Two stiff wires end just behind the front face of a finger mechanism's last segment. We need a cover for them that also leads the shape down to the fingertip, so that it slides into a pocket or glove without catching.

Take the segment's front face as x = 0, z away from the finger. The face is an arch 13.6 mm wide at most, flat below at z = 2, with its top at z = 13.75. It has a 1.5 mm round hole at y = 3.2, z = 5 and a slot 2.1 wide and 1.5 high at y = -3.2, both right through the 1.65 mm wall behind the face, into the pocket of the wires' clamp. Ahead of the face lies silicone with its top at z = 2. Up to x = 7 it is wider than the face, and its sides reach up and over to two lips, 13.4 mm apart, with their top at z = 4.3. From there a bed 7 mm wide runs on to x = 13. It stands on the finger's silicone sleeve, which is about 0.5 mm lower in the middle and rounds off to the sides. Loads are only knocks and rubbing. It stays on for the life of the segment. 300 a year.

There is no load to carry, so shape and fit decide. I print it in PA12 powder, lying down, so the layers run along the two thin pegs and they don't snap off.

The cap starts just inside the segment's outline, at 97 % of its height and 98 % of its width, so a small misalignment leaves no proud edge. It slopes down over 7 mm to about 1.4 mm high and keeps more than half of its width, which gives a flat, blunt end. The underside is level at z = 2 and rests on the silicone for its full length. Between the lips the cap has next to no play, but they are soft and give way.

The cap ends at x = 7, together with the wide silicone, and its end is 6.5 mm wide underneath. A cap that slopes more gently, down to x = 13, is still 11.7 mm wide underneath at x = 7. It overhangs the 7 mm bed by up to 2.4 mm on each side, and cloth can get under it there and catch. The price is a steeper slope, from about 50° at the face to about 60° at the end. Cloth has a friction of about 0.4 on nylon, so it slides up anything under 68°.

Cloth that comes from the fingertip can still catch in front. It runs against the bed's front end, about 0.5 mm above the sleeve, then against the cap's blunt end, 1.4 mm above the bed, and against the lips, which end square at x = 7 with an open groove under each. Over its last 2 mm or so the cap also draws in from the lips, by up to 3 mm on each side, and leaves the grooves open toward the middle. So I ask the silicone's designer for two changes. From x = 13 back to x = 7 the bed becomes a ramp, 7.5 mm wide, from the sleeve up to the top edge of the blunt end. Ahead of the segment's face the grooves are filled up to the cap's sides, and from x = 1 to x = 7 the lips slope down to the sleeve. Under the cap the silicone's top stays at z = 2. On the silicone that the brief describes, cloth can catch in all these places, so the cap goes only on silicone with these changes.

Two pegs, 1.2 mm thick and 1.3 long, enter the hole and the slot with room for glue round them, and stop 0.35 mm short of the pocket. They only locate the cap while the glue on the face sets.

CAD program (build123d, mm):

```python
"""Finger cap. The segment's front face, x = 0 in the brief, lies at x = 0.05 here."""

import math
from functools import cache
from typing import NamedTuple
from build123d import *

STRIP = 2
WIRE_Z = 7
SEAM, EDGE = 0.05, 0.6  # the cap starts at x = SEAM, on the segment's front face
FINGER_CAP = [(0, 0.97, 0.98), (1.5, 0.82, 1), (3, 0.65, 1), (4.5, 0.46, 0.96), (6, 0.26, 0.82), (7, 0.12, 0.55)]  # x, and its share of the tip's height and width; it ends with the wide silicone, so that nothing overhangs the bed
PAD_LOW = -2.5
CAP_PEG_Y = 3.2
CAP_PEG_Z = 5
CAP_PEG_D = 1.5
CAP_PEG_L = 1.3
CAP_PEG_PLAY = 0.3


class Size(NamedTuple):
    """The section of a segment: radius of its back, half widths at shoulder and waist, and between the lips of the silicone; radius of its end edges; the silicone's lower edge."""
    back: float
    shoulder: float
    waist: float
    lip: float
    edge: float
    skirt: float


NARROW = Size(6.75, 6.8, 5.9, 6.7, EDGE / 2, PAD_LOW)


def across(x, y=0, z=0):
    """The plane square to X through that point."""
    return Plane((x, y, z), x_dir=(0, 1, 0), z_dir=(1, 0, 0))


def rod(plane, d, length):
    """A cylinder that stands on the plane, or hangs under it if its length is negative."""
    return Solid.make_cylinder(d / 2, abs(length), plane.offset(min(length, 0)))


def arch(size, x, high=1, wide=1):
    """A segment's section at x: round back, thick shoulders, a narrower waist at the flat underside."""
    crown = size.back * math.sqrt(0.5)
    half = [(size.waist, STRIP), (size.shoulder, WIRE_Z - 0.5), ((size.shoulder + size.back) / 2 * 0.92, WIRE_Z + size.back * 0.4), (crown, WIRE_Z + crown)]
    points = [(y * wide, STRIP + (z - STRIP) * high) for y, z in (*half, (0, WIRE_Z + size.back), *[(-y, z) for y, z in half[::-1]])]
    with BuildSketch(across(x)) as outline:
        with BuildLine():
            Spline(*points)
            Line(points[-1], points[0])
        make_face()
    return outline.sketch.face()


def cap(rows):
    """Covers the ends of the wires. Two pegs locate it on the tip."""
    with BuildPart() as cover:
        loft([arch(NARROW, SEAM + x, high, wide) for x, high, wide in rows])
        add([rod(across(SEAM, side * CAP_PEG_Y, CAP_PEG_Z), CAP_PEG_D - CAP_PEG_PLAY, -CAP_PEG_L) for side in (1, -1)])
    return cover.part


@cache
def make_finger_cap():
    return cap(FINGER_CAP)


result = make_finger_cap()
```
